A helper stands on a fold-down platform beside a grout mixer and stacks up to 500 kg of cement bags there. Design its floor. The floor lies between two end plates 1,885 mm apart, on three lengthwise beams, each 60 mm wide. Measured from the platform's inner edge, the beams' centres are at 35, 400 and 625 mm, and the outer edge is at 660 mm. Sockets for hand rails will be welded on top. The worst load is the whole stack, 800 mm long, between the first two beams. Water and spilt cement must drain, and the platform swings upright for driving. One is needed per rig, 20 a year.

Bought grating would need a frame and clips, and gives poor ground for welded sockets. I cut the floor from 8 mm S355 plate, 650 by 1,885 mm, and weld it to the beams and end plates, so it also stiffens the platform.

It has 28 slots of 30 by 340 mm for drainage, narrow enough for boots and bags. They run lengthwise, so 60 mm lands between their ends carry the load across to the beams. The widest clear span is 305 mm. If two lands share the stack, each takes 2,450 N: 2,450 x 305 / 8 = 93 Nm, and over 640 mm³ that is 146 MPa.

The even pitch puts one row of slots over the middle beam, where it drains nothing. I accept that.

The slots drain the floor but don't give it grip: wet cement makes smooth plate slippery, painted or not, under a helper with a bag in his arms. So the whole top is blasted and gets an epoxy coat strewn with aluminium oxide grit. It goes on after the sockets are welded, as welding would burn it, and with their bores plugged, so that the hand rails still fit. Boots and bags wear the grit down, so the coat must be renewed wherever it has gone smooth.

The part in CadQuery (millimetres):

```python
"""Platform grating.

x runs outward, with the platform's inner edge at x = 1500; y runs lengthwise; the underside lies on z = 0.
The whole top gets a gritted non-slip coat after the sockets are welded; the coat isn't drawn.
"""

import cadquery as cq

PLATFORM_X, PLATFORM_Y = (1500, 2160), (-305, 1620)
GRATING_T = 8

x0, x1 = PLATFORM_X
y0, y1 = PLATFORM_Y
centre = ((x0 + x1) / 2, (y0 + y1) / 2, 0)

slots = (
    cq.Workplane("XY", origin=centre)
    .rarray(440 / 6, 1200 / 3, 7, 4)
    .box(30, 340, GRATING_T, centered=(True, True, False))
    .edges("|Z")
    .fillet(14)
)

result = (
    cq.Workplane("XY", origin=centre)
    .box(x1 - x0 - 10, y1 - y0 - 40, GRATING_T, centered=(True, True, False))
    .cut(slots)
)
```
